- Holds the turning end of a cable loop inside a robot's rotating base, so that the cables roll and don't drag. 400 a year.
- Datum: the turning axis, x forward, y left; heights from a milled pad on the turntable.
- The pad runs from x = −158.5 to −140 and has M5 threads at (−150, 16) and (−150, 44).
- Next to it is a slot through the casting: x −140 to −101, y ±52, corners R12. The cables come up through it. From x = −129 forward the slot's walls rise above the pad.
- Bundle of nine cables and a gas tube, 33 wide. Its centre passes (−120, −4), 4 below the pad, rising at 40° toward −y. Its upper side lies 17 from that centre.
- One cable tie holds the bundle and can pull 220 N.
- A cover's inner face stands at x = −158.5.
- A fitter must be able to lift hanger and cables out upward, reaching only from above.

The bundle hangs in the slot and the threads are beside it, so the piece is a flat foot on the pad that reaches over the slot and turns up into a tongue at the cables' own 40°. Laser-cut 3 mm S235 with one bend does that.

The tongue is 34 wide, just over the bundle, and passes the 39 mm slot. It lies on the cables' upper side, and two notches 4 deep keep the tie from sliding. It ends 8 beyond the tie. A slit 3 wide parts tongue and foot past the bend line, so that the foot stays flat while the tongue is bent.

The weakest place is where the foot leaves the pad, 26 wide. The tie pulls 20 from there: 220 N × 20 / (26 × 3²/6) = 113 MPa of bending. It also pulls 28 to one side, which adds 220 N × 28 / (26 × 3²/3) = 79 MPa of shear. Together that is 177 MPa, under the yield stress of 235. One corner is cut off to clear the slot's R12, and the rear edge stays 1 from the cover. Both screws are driven from above.

The part in build123d (millimetres):

```python
"""Loop hanger. It holds the loop's turning end from above. With the hood (the cover) off it lifts out of the slot in the dome (the casting), and the loop with it.
z = 0 is the underside of the robot's foot, so the pad lies at z = 268. Box and duct belong to the loop's fixed end, whose bracket shares some of these figures."""

import math
from typing import NamedTuple
from build123d import *

BACK = (-1, 0, 0)
UP = (0, 0, 1)
CUT = Mode.SUBTRACT
PITCH = {3: 0.5, 4: 0.7, 5: 0.8, 6: 1, 8: 1.25, 10: 1.5, 12: 1.75, 14: 2, 16: 2}
TAP_DRILL = {3: 2.5, 4: 3.3, 5: 4.2, 6: 5, 8: 6.8, 10: 8.5, 12: 10.2, 14: 12, 16: 14}
CLEAR = {3: 3.4, 4: 4.5, 5: 5.5, 6: 6.6, 8: 9, 10: 11, 12: 13.5, 14: 15.5, 16: 18, 20: 22}
POINT = 140


def polar(r, degrees, centre=(0, 0)):
    return centre[0] + r * math.cos(math.radians(degrees)), centre[1] + r * math.sin(math.radians(degrees))


def facing(out, origin=(0, 0, 0)):
    """A plane through origin that looks along out. Its x is the link's x, or the link's y if it looks along x."""
    return Plane(origin, x_dir=(0, 1, 0) if out[0] else (1, 0, 0), z_dir=out)


def outline(*points):
    """A face through corners (x, y), or (x, y, radius) where they are rounded."""
    edges, marks = [], []
    for before, here, after in zip(points[-1:] + points[:-1], points, points[1:] + points[:1]):
        at = Vector(here[:2])
        if len(here) == 2 or not here[2]:
            marks.append([at])
            continue
        a, b = (Vector(before[:2]) - at).normalized(), (Vector(after[:2]) - at).normalized()
        half = math.acos(a.dot(b)) / 2
        run = here[2] / math.tan(half)
        marks.append([at + a * run, at + (a + b).normalized() * (here[2] / math.sin(half) - here[2]), at + b * run])
    for here, after in zip(marks, marks[1:] + marks[:1]):
        if len(here) == 3:
            edges.append(Edge.make_three_point_arc(*here))
        if (here[-1] - after[0]).length > 1e-6:
            edges.append(Edge.make_line(here[-1], after[0]))
    return upward(Face(Wire(edges)))


def upward(face):
    return face if face.normal_at().Z > 0 else -face


def rect(x0, x1, y0, y1, r=0):
    return outline((x0, y0, r), (x1, y0, r), (x1, y1, r), (x0, y1, r))


def strip(t, *points):
    """The section of bent sheet. One face runs through the points, and the metal lies to their left; a bend's inside radius is t, or a point's third value."""
    ways = [(Vector(b[:2]) - Vector(a[:2])).normalized() for a, b in zip(points, points[1:])]
    near, far = [], []
    for point, came, goes in zip(points, ways[:1] + ways, ways + ways[-1:]):
        turn, r = came.cross(goes).Z, point[2] if len(point) > 2 else t
        mitre = Vector(point[:2]) + Vector(UP).cross(came + goes) * (t / (1 + came.dot(goes)))
        near.append((*point[:2], r + t * (turn > 0) if turn else 0))
        far.append((mitre.X, mitre.Y, r + t * (turn < 0) if turn else 0))
    return outline(*near, *far[::-1])


def prism(face, z0, z1, on=Plane.XY, mode=Mode.ADD, taper=0):
    """Extrudes a face from z0 to z1 along the plane's normal; with taper it narrows toward z1."""
    if not taper:
        return extrude(on.offset(z0) * face, amount=z1 - z0, dir=on.z_dir, mode=mode)
    top = face.outer_wire().offset_2d(-abs(z1 - z0) * math.tan(math.radians(taper)), kind=Kind.INTERSECTION)
    return loft([on.offset(z0) * face, on.offset(z1) * Face(top)], ruled=True, mode=mode)


def along(face, x0, x1, mode=Mode.ADD, taper=0):
    """Extrudes a front view (y, z) from x0 to x1."""
    return prism(face, x0, x1, Plane.YZ, mode, taper)


class Holes(NamedTuple):
    """Like holes that enter the plane from its outside."""
    on: Plane
    at: list
    d: float
    depth: float
    kind: str = "drill"  # or "tap", "ream"
    blind: bool = False
    sunk: tuple = ()  # counterbore: diameter, depth
    fine: float = 0  # pitch of a fine thread
    through: float = 0  # the drill goes on so far under a short thread
    point: float = POINT

    @property
    def pitch(self):
        return self.fine or PITCH.get(self.d, 0)

    @property
    def core(self):
        """The drill's diameter."""
        return {"drill": self.d, "ream": round(self.d - 0.2, 1), "tap": self.d - self.fine if self.fine else TAP_DRILL.get(self.d)}[self.kind]

    @property
    def drilled(self):
        """How deep the drill's full diameter goes."""
        return self.through or self.depth + self.blind * {"drill": 0, "ream": 1, "tap": 2 * self.pitch}[self.kind]

    def threads(self):
        ends = [[list(self.on.from_local_coords((x, y, -z))) for z in (0, self.depth)] for x, y in self.at]
        return [{"male": False, "d": self.d, "pitch": self.pitch, "from": a, "to": b} for a, b in ends]

    def seats(self, lift=0):
        """Where the heads of the screws in these holes bear."""
        return [self.on.location * Pos(x, y, lift - (self.sunk[1] if self.sunk else 0)) for x, y in self.at]


def clearance(on, at, m, depth, sunk=()):
    return Holes(on, at, CLEAR[m], depth, sunk=sunk)


def tapped(on, at, m, depth, blind=True):
    return Holes(on, at, m, depth, "tap", blind)


def drill(*tables):
    for h in tables:
        r, core = h.d / 2, h.core / 2
        mouth = [(0, 0), (h.sunk[0] / 2, 0), (h.sunk[0] / 2, -h.sunk[1]), (r, -h.sunk[1])] if h.sunk else [(0, 0), (r, 0)]
        run_out = [(core, -h.depth), (core, -h.drilled)] if h.drilled > h.depth else []
        tip = h.drilled + h.blind * core / math.tan(math.radians(h.point / 2))
        tool = Solid.revolve(Plane.XZ * outline(*mouth, (r, -h.depth), *run_out, (0, -tip)), 360, Axis.Z)
        add([h.on.location * Pos(x, y) * tool for x, y in h.at], mode=CUT)


SPIGOT_WALL = 10
BOX_FRONT = -181
BOX_LOW = 26
BOX_T = 4
BOX_LAP = 16  # the box slides so far over the duct
DUCT_END = BOX_FRONT - BOX_LAP
DUCT_FLOOR = BOX_LOW + BOX_T + SPIGOT_WALL
BASE_EARTH = tapped(facing(BACK, (DUCT_END, 0, DUCT_FLOOR - SPIGOT_WALL / 2)), [(56, 0)], 4, 8)
BASE_LOOP = BASE_EARTH._replace(at=[(-17, 0), (7, 0)])  # for the bracket that the harness loop is tied to
HOOD_BACK = -162.5
HOOD_T = 4
CLAMP_PAD_Z = 268
HARNESS_WAY = (-140, -101, 52)
HANGER_SCREWS = [(-150, 16), (-150, 44)]  # on the hood's pad
TABLE_LOOP = tapped(facing(UP, (0, 0, CLAMP_PAD_Z)), HANGER_SCREWS, 5, 9)
BRACKET_T = 3
NOTCH = 4


def notches(xs, y, z, on=Plane.XY):
    for x in xs:
        prism(rect(x - NOTCH, x + NOTCH, y - 3, y + 3, 0.5), z, z + BRACKET_T, on, CUT)


def station(at, heading, slope=0):
    """A section of the J1 loop: z runs along its cables, x outward and y toward the inside of its U."""
    run, rise = polar(1, slope)
    return Plane(at, polar(1, heading + 90), (*polar(run, heading), rise))


LOOP_SIDE, LOOP_HALF, LOOP_TONGUE = 17, 17, 8  # from the section's middle to the sheet that it is tied to; that sheet's half width, and its end beyond the tie
LOOP_ARM_Z, HANGER_SLOPE = DUCT_FLOOR + BRACKET_T, 40
LOOP_ENDS = station((-128, 18, LOOP_ARM_Z + BRACKET_T + LOOP_SIDE), 42), station((-120, -4, 264), 90, 180 - HANGER_SLOPE)  # in the duct's mouth, and in the dome's slot
LOOP_TONGUES = [Plane(end.location * Rot(-90, 0, 0)).offset(-LOOP_SIDE - BRACKET_T) for end in LOOP_ENDS]  # their y runs back along the cables
LOOP_HOLES = [clearance(BASE_LOOP.on.offset(BRACKET_T), BASE_LOOP.at, 4, BRACKET_T), clearance(TABLE_LOOP.on.offset(BRACKET_T), HANGER_SCREWS, 5, BRACKET_T)]

(x, y, z), top = LOOP_TONGUES[1].origin, CLAMP_PAD_Z + BRACKET_T
bend, end = y + (z - top) / math.tan(math.radians(HANGER_SLOPE)), HARNESS_WAY[2] - 2
with BuildPart() as hanger:
    along(strip(BRACKET_T, (end, top), (bend, top), polar(LOOP_TONGUE, 180 - HANGER_SLOPE, (y, z))), x - LOOP_HALF, x + LOOP_HALF)
    back, side = HOOD_BACK + HOOD_T + 1, x - LOOP_HALF - 3
    prism(outline((back, 9, 2), (side, 9, 2), (side, bend + 5), (x, bend + 5), (x, end), (back, end, 2)), CLAMP_PAD_Z, top)
    prism(outline((x + 5, end), (x + LOOP_HALF, end + 5 - LOOP_HALF), (x + LOOP_HALF, end)), CLAMP_PAD_Z, top, mode=CUT)  # for the slot's round corner
    notches((-LOOP_HALF, LOOP_HALF), 0, 0, LOOP_TONGUES[1])
    drill(LOOP_HOLES[1])

result = hanger.part
```
